- Four of these carry the upper structure of a delivery robot above its base plate; 1,200 a year.
- Datum: the base plate's top face.
- The deck's underside is 125 mm up. It must not rest on plastic.
- Between them lies a plastic cover, 3 mm thick, with its underside 118 mm up and a 16 mm hole at each post. The post also supports the cover. Foam fills the 4 mm between cover and deck.
- An M6 screw comes from below and reaches 10 mm past the datum face. Another comes from above and reaches 11 mm below the deck.
- At the front pair, a window in the base plate starts 12 mm from the post's axis.
- Load: 500 N down or 250 N up.
- Indoors, behind covers.

Two heights have to be right on one piece: the deck at 125 mm, and the cover at 118 mm. A turned post with a shoulder gives both, and the deck's height doesn't depend on how thick the plastic came out.

The body is 20 mm across, which stays 2 mm clear of the window in the base plate. At 118 mm it steps down to a 14 mm neck. The neck passes the cover's 16 mm hole with 1 mm all round, and the shoulder keeps a 2 mm wide ring under the cover.

Both ends have M6 threads, 14 mm deep, for screws that reach 10 and 11 mm. Strength isn't the limit: 500 N on the neck round its thread, 126 mm², is about 4 MPa.

Nothing is welded to it, so free-cutting steel is the right bar: it turns and taps quickly. Zinc plating is enough indoors.

The part in build123d (millimetres):

```python
"""Post."""

from build123d import *

M3, M4, M5, M6 = 3, 4, 5, 6
PITCH = {M3: 0.5, M4: 0.7, M5: 0.8, M6: 1}  # ISO 261, coarse
CHAMFER = 0.5
WALL = 3
COVER_TOP = 182
PLATE_Z = 51
PLATE_T = 10
FLOOR_Z = PLATE_Z + PLATE_T
POST_D = 20
POST_NECK = 14
TAP_DEPTH, PILOT_RUN = 14, 3
FOAM_GAP = 4
DECK_Z = COVER_TOP + FOAM_GAP


def rod(diameter, start, end, mode=Mode.ADD):
    """A cylinder along z, in the piece that is being built."""
    with Locations((0, 0, (start + end) / 2)):
        Cylinder(diameter / 2, abs(end - start), mode=mode)


POST_STEPS = [(POST_D, COVER_TOP - WALL - FLOOR_Z), (POST_NECK, DECK_Z - FLOOR_Z)]


def turned(steps, nose=CHAMFER):
    """A stepped round with chamfered ends, in the piece that is being built."""
    line, foot = [(0, 0)], 0
    for diameter, top in steps:
        line, foot = line + [(diameter / 2, foot), (diameter / 2, top)], top
    with BuildSketch(Plane.XZ) as section:
        Polygon(*line, (0, foot), align=None)
        for end, size in ((0, CHAMFER), (foot, nose)):
            chamfer([v for v in section.vertices() if v.X > 0 and v.Y == end], size)
    revolve(section.sketch, axis=Axis.Z)


steps = POST_STEPS
thread = M6
both = True
nose = CHAMFER

with BuildPart() as pillar:
    turned(steps, nose)
    for end, way in ((0, 1), (steps[-1][1], -1))[:1 + both]:
        rod(thread - PITCH[thread], end, end + way * (TAP_DEPTH + PILOT_RUN), Mode.SUBTRACT)
        rod(thread, end, end + way * TAP_DEPTH, Mode.SUBTRACT)

result = pillar.part
```
